Contact for the plus end of an AA cell in a toy's battery bay.

Datum: the bay's floor, through which the contact is fitted.

- Floor 1.4 mm thick, with a slot 3.1 × 0.5 mm along the end wall. A lead or a fuse is soldered on behind it.
- Cell axis 7.4 mm from the floor; the bay is 14.8 mm deep.
- Two ribs on the end wall, 6.2 mm apart and 9.2 mm long, stand 0.9 mm out at the cell's axis, one either side of it.
- The cell's plus pip is at most 5.5 mm across and at least 1 mm high; its minus end is flat. A reversed cell must not touch the contact.
- A sprung contact at the other end presses the cell on with 1.8 to 5 N.
- 0.8 A steady, 2 A for a moment.
- Cells are changed often, and may leak.
- 300,000 a year.

The other contact does the pressing, so this one needs no spring of its own. A spring would also do harm, since it could reach past the ribs and touch a reversed cell. I make it a flat plate that lies against the end wall, about 0.6 mm behind the ribs' faces. A pip 1 mm high gets there; a flat end stops at the ribs.

It is blanked from 0.2 mm stainless strip, which resists a leaking cell, and nickel plated for contact and solder. It has one slight bend, just above the floor.

The plate is 5 mm wide, so it fits between the ribs, and 12.2 mm high, so it reaches well past the cell's axis. Below it a tail 2.9 mm wide goes through the slot. Barbs widen the tail to 3.8 mm; they cut their way through and catch behind the 1.4 mm floor. About 3.6 mm of tail stays free for soldering.

The bend keeps the plate to the end wall. The slot is 0.3 mm wider than the strip is thick and the barbs leave 0.05 mm of play, so a straight plate can lean about 9° into the bay; at the cell's axis it then stands some 0.7 mm past the ribs, where a reversed cell touches it. I therefore bend the plate 12° toward the end wall, 0.5 mm above the floor: the slot lets the tail lean no further than that, so the plate stays behind the ribs. Once fitted, its top rests on the end wall and the tail leans in the slot instead.

The part in build123d (millimetres):

```python
"""Plus contact, drawn free, its tail lying flat: the bay's floor is at y = 0, y runs from it into the bay, and the tail's face at z = 0 looks toward the end wall."""

import math
from build123d import *

def spot(axis, p, h):
    """The point p of the plane across an axis, at h along it."""
    return Vector({"x": (h, p[0], p[1]), "y": (p[0], h, p[1]), "z": (p[0], p[1], h)}[axis])


def rim(axis, outline, h):
    """The outline as a wire at h, its corners rounded."""
    corners, ends, edges = [spot(axis, p, h) for p in outline], [], []
    for k, (p, c) in enumerate(zip(outline, corners)):
        a, b = (corners[k - 1] - c).normalized(), (corners[(k + 1) % len(corners)] - c).normalized()
        half, r = math.radians(a.get_angle(b)) / 2, p[2] if len(p) > 2 else 0
        ends.append((c + a * (r / math.tan(half)), c + (a + b).normalized() * (r / math.sin(half) - r), c + b * (r / math.tan(half)), r))
    for k, (start, middle, end, r) in enumerate(ends):
        edges += ([Edge.make_three_point_arc(start, middle, end)] if r else []) + [Edge.make_line(end, ends[(k + 1) % len(ends)][0])]
    return Wire(edges)


def plate(axis, outline, h0, h1):
    return Solid.extrude(Face(rim(axis, outline, h0)), spot(axis, (0, 0), h1 - h0))


BAY_Y = 25
CELL_Y = (BAY_Y - 7.35, BAY_Y + 7.35)
GUARD_L = 9.2
CONTACT_T, CONTACT_R, CONTACT_W, CONTACT_TAIL, CONTACT_BARB = 0.2, 1.2, 7, (2.9, 5), (0.45, 1.45)
CONTACT_BENDS = (90, 86, 35)
CONTACT_FLATS = (12.8, 0.25, 5.4, 1.4)
LEAF_RUN = sum(CONTACT_FLATS) + sum(math.radians(abs(a)) * (CONTACT_R + CONTACT_T / 2) for a in CONTACT_BENDS)
PLUS_W, BRIDGE_BAR = 5, (GUARD_L + 0.4, CONTACT_FLATS[0] - 0.6)  # this plate's width; the second figure of BRIDGE_BAR is its length above the floor
PLUS_BEND = (0.5, 12)  # height above the floor, and angle toward the end wall: as far as the slot lets the tail lean


def upright(x, width):
    """The foot of a plate or leaf at x, with its tail below zero."""
    (w, tail), (barb, above) = CONTACT_TAIL, CONTACT_BARB
    half = [(w / 2, -tail), (w / 2 + barb, -above), (w / 2, -above), (w / 2, 0), (width / 2, 0)]
    return [(x - u, v) for u, v in half[::-1]] + [(x + u, v) for u, v in half]


def contact_flat(kind):
    """The blank's outline; its length runs along y."""
    if kind != "bridge":
        width, run = (PLUS_W, BRIDGE_BAR[1]) if kind == "plus" else (CONTACT_W, LEAF_RUN)
        return [*upright(0, width), (width / 2, run), (-width / 2, run)]
    x, (near, far) = BAY_Y - CELL_Y[0], BRIDGE_BAR
    return [*upright(-x, PLUS_W), (PLUS_W / 2 - x, near), (x - CONTACT_W / 2, near), *upright(x, CONTACT_W),
            (x + CONTACT_W / 2, LEAF_RUN), (x - CONTACT_W / 2, LEAF_RUN), (x - CONTACT_W / 2, far), (-x - PLUS_W / 2, far)]


def bent_side():
    """The bent strip seen along its width, as corners (y, z, radius)."""
    (y, angle), t, end = PLUS_BEND, CONTACT_T, -CONTACT_TAIL[1] - 1
    a, rise = math.radians(angle), BRIDGE_BAR[1] - y
    top, back = y + rise * math.cos(a), -rise * math.sin(a)
    return [(end, 0), (y, 0, CONTACT_R), (top, back), (top + t * math.sin(a), back + t * math.cos(a)), (y + t * math.tan(a / 2), t, CONTACT_R + t), (end, t)]


with BuildPart() as strip:
    add(plate("x", bent_side(), -PLUS_W, PLUS_W))
    add(plate("z", contact_flat("plus"), -4, 1), mode=Mode.INTERSECT)

result = strip.part
```
